Holds a self-adhesive LED tape behind a curved light diffuser.

- Datum: the vertical axis of the diffuser's curve, x toward the diffuser's middle.
- Diffuser: inside face at radius 229 mm.
- Tape: 8 mm wide, 1.5 mm thick, 1 W, about 117 mm long. It must face outward and follow the curve about 3.5 mm behind the diffuser.
- Two M3 standoffs hold the part from below, at radius 219, 7° to either side of x.
- A fixed pillar stands behind one end, up to x = 211.6 at 52.5 mm from the x axis. The part serves left and right, and only the right one has the pillar, behind its outer end.
- Slight warmth, vibration, no other load. Yearly: 1,000.

The tape needs a smooth curved edge to stick to, and a laser-cut plate has one for free. The carrier is therefore cut from 10 mm 6061, thick enough that its edge takes the 8 mm tape. Aluminium also draws off the tape's heat. Tumbling smooths the cut edge so that the adhesive holds.

The outer edge has a radius of 224 mm over 30°, which gives the tape its 117 mm and the right gap. The plate is 10 mm deep at its middle. Following the curve, the back would run into the pillar near one end. It is cut straight at x = 213 instead, which clears the pillar by 1.4 mm and still leaves about 3.4 mm at the tips. Only one end of the right part needs this, but with both ends cut alike the part fits on either side and either way up. Two drilled 3.4 mm holes meet the standoffs.

CAD program (OpenSCAD, mm):

```openscad
// Bar carrier.

$fn = 96;
ARC_FN = 720;

TAPE_ARC_W = 10;
BAR_ARC_R = 224;
BAR_ARC_HALF = 15;
BAR_ARC_T = 10;
BAR_ARC_SCREWS = 7;
BAR_ARC_BACK = 213;  // a straight back thins the ends of a bar's arc, past the castor's pillar
CLEAR_3 = 3.4;

function polar(r, angle) = [r * cos(angle), r * sin(angle)];

// A stretch of round wall about +x, with radial ends and a straight back.
module band(r, w, half, back) {
    front = r + 1;
    intersection() {
        difference() {
            circle(r, $fn = ARC_FN);
            circle(r - w, $fn = ARC_FN);
        }
        polygon([
            [back, -back * tan(half)],
            [front, -front * tan(half)],
            [front, front * tan(half)],
            [back, back * tan(half)]
        ]);
    }
}

module tape_screws() {
    for (side = [-1, 1])
        translate(polar(BAR_ARC_R - TAPE_ARC_W / 2, side * BAR_ARC_SCREWS))
            circle(d = CLEAR_3);
}

linear_extrude(BAR_ARC_T)
    difference() {
        band(BAR_ARC_R, TAPE_ARC_W, BAR_ARC_HALF, BAR_ARC_BACK);
        tape_screws();
    }
```
